A windscreen pillar is needed for each side of a kit-built robot car; 2,000 a year.

- It stands on a spacer with an M3 screw, head 5.5 mm across. This axis, at the pillar's mid-thickness, is the datum.
- 20 mm ahead of it, at the same level, the front hoop bolts on top with M3.5.
- The roof's corner bolt is 93.5 mm behind the datum and 30 mm up. A separate adjustable link joins it to the pillar's upper end and can span bolts 10 to 50 mm apart.
- The battery box lifts out past the pillar; its side is 18 mm inboard of the datum.
- A finger pressing down on the upper end with 3 N must leave no bend.
- Pupils shape it by hand from a flat kit strip with 4 mm holes at 10 mm pitch. Left and right must be the same piece.

Pupils bend this piece, so it gets one bend, square to the strip, which also makes it the same for both sides. It starts as a straight strip of 1 mm DC01, 10 mm wide, with nine 4 mm holes.

The first hole takes the hoop and the third the spacer. The flat runs for 23 mm, just past the screw head, which ends at 22.75 mm. Then the strip curves up by 37° on a 50 mm radius and runs on straight. Its last hole comes out 52.8 mm behind the spacer and 24.9 mm up. That leaves 41 mm to the roof's corner bolt, within the link's span.

The weakest section is the third hole, at the spacer. 3 N at 52.8 mm is 158 N mm, and the 6 mm of width beside the hole gives 1.0 mm³, so 158 MPa against a yield of about 230.

A die pierces and blanks the strip; it is tumbled and painted.

The part in build123d (millimetres):

```python
"""Pillar. The origin is the first hole, at mid-thickness, 20 mm ahead of the datum at the spacer; +x points to the rear and +z up."""

from math import copysign, cos, radians, sin
from build123d import *

FROM_LEFT = (Align.MIN, Align.CENTER)
pitch = 10
sheet = 1
hole_d = 4
strip_w = 10
strip_holes, slotted_l, slot_l = 9, 52, 42
strip_l = (strip_holes - 1) * pitch
pillar_course = [(23, 50, 37)]


def course_length(course):
    return sum(run + radius * radians(abs(angle)) for run, radius, angle in course)


def frame_at(course, s):
    """The plane of the sheet at length s along its course."""
    x = z = slope = 0
    for run, radius, angle in course:
        flat = min(s, run)
        x, z, s = x + flat * cos(slope), z + flat * sin(slope), s - flat
        turn, r = copysign(min(s / radius, radians(abs(angle))), angle), copysign(radius, angle)
        x, z = x + r * (sin(slope + turn) - sin(slope)), z + r * (cos(slope) - cos(slope + turn))
        slope, s = slope + turn, max(s - abs(turn) * radius, 0)
    return Plane((x + s * cos(slope), 0, z + s * sin(slope)), x_dir=(cos(slope), 0, sin(slope)), z_dir=(-sin(slope), 0, cos(slope)))


def hole_at(course, along):
    return frame_at(course, along).location


def strip_blank(slotted):
    """The outline of the kit's nine-hole strip, or of its slotted strip, from the first hole."""
    length = slotted_l if slotted else strip_l
    with BuildSketch(mode=Mode.PRIVATE) as blank:
        SlotCenterPoint((length / 2, 0), (length, 0), strip_w)
        if slotted:
            SlotCenterPoint((length - slot_l / 2, 0), (length, 0), hole_d, mode=Mode.SUBTRACT)
    return blank.sketch


course = pillar_course
slotted = False

blank, bend_ends = strip_blank(slotted), [course_length(course[:k + 1]) for k in range(len(course))]
bend_starts = [start + run for start, (run, _, _) in zip([0, *bend_ends], course)]
with BuildPart() as strip:
    for start, end in zip([-strip_w, *bend_ends], [*bend_starts, strip_l + strip_w]):
        with BuildSketch(frame_at(course, start)):
            add(blank.moved(Pos(-start, 0)))
            Rectangle(end - start, 2 * strip_w, align=FROM_LEFT, mode=Mode.INTERSECT)
        extrude(amount=sheet / 2, both=True)
    for start, (_, radius, angle) in zip(bend_starts, course):
        frame = frame_at(course, start)
        with BuildSketch(Plane(frame.origin, x_dir=frame.y_dir, z_dir=frame.x_dir)):
            Rectangle(strip_w, sheet)
            if slotted:
                Rectangle(hole_d, sheet, mode=Mode.SUBTRACT)
        revolve(axis=Axis(frame.from_local_coords((0, 0, copysign(radius, angle))), (0, -copysign(1, angle), 0)), revolution_arc=abs(angle))
    with Locations(*[hole_at(course, k * pitch) for k in range(1 if slotted else strip_holes)]):
        Cylinder(hole_d / 2, 3 * sheet, mode=Mode.SUBTRACT)

result = strip.part
```
